Two bearings of a robot's tool shaft must be held in their aluminium housing from behind. Their outer rings are 65 mm across outside and about 60 inside, and stand 0.4 mm proud of the housing's face. That face lies in a recess 90 mm across, and has four M4 threads 9 mm deep on a 77 mm circle, for screws 12 mm long. From the rings' face backwards, a rotating nut 59 mm across begins at 2 mm and ends at 14, and gears turn from 20 mm on. An emergency stop bends the shaft with 40 N m. It runs in grease, and 500 robots a year need one each.

A plain ring does this, 88 mm outside, 61 mm inside and 5 mm thick, turned from hollow C45 bar and drilled. Steel keeps it stiff where it spans the 0.4 mm gap between the bearings and the housing. That gap makes sure the screws clamp the rings.

The inner diameter has two neighbours. At 61 mm the ring covers 2 mm of the outer rings' width, stays off the inner rings, and leaves 1 mm all round the turning nut.

The 40 N m put at most 4 × 40 / (4 × 0.077) = 520 N on one screw. With 5 mm of grip, a 12 mm screw has 6.6 mm of thread in the aluminium, which is over one and a half diameters. The heads end 9 mm behind the rings' face, well short of the gears.

CAD program (FreeCAD, mm):

```python
"""Bearing retainer. Z runs along the shaft toward the tool; the rings' face is at z = 140, and the screws' heads bear at z = 135."""

import math
import FreeCAD as App
import Part
from FreeCAD import Vector


def polar(r, angle):
    return r * math.cos(math.radians(angle)), r * math.sin(math.radians(angle))


def ring(d, count, first=0):
    return [polar(d / 2, first + 360 * k / count) for k in range(count)]


LEAD = 0.5  # lead-in of seats and spigots
CLEAR = {3: 3.4, 4: 4.5, 5: 5.5, 6: 6.6, 8: 9, 10: 11, 12: 13.5, 16: 18}

PAIR_X = (140, 154)  # rear and front of the tool shaft's two bearings, back to back; the nut closes their preload
RETAINER_SPOTS = ring(77, 4, 45)
RETAINER = [
    (30.5, PAIR_X[0] - 5),
    (44 - LEAD, PAIR_X[0] - 5),
    (44, PAIR_X[0] - 5 + LEAD),
    (44, PAIR_X[0]),
    (30.5, PAIR_X[0]),
]
RETAINER_HOLES = [
    Part.makeCylinder(CLEAR[4] / 2, 6, Vector(x, y, RETAINER[0][1]))
    for x, y in RETAINER_SPOTS
]

profile = Part.makePolygon([Vector(r, 0, z) for r, z in RETAINER + RETAINER[:1]])
retainer = Part.Face(profile).revolve(Vector(0, 0, 0), Vector(0, 0, 1), 360)
retainer = retainer.cut(RETAINER_HOLES)

result = retainer
Part.show(result)
```
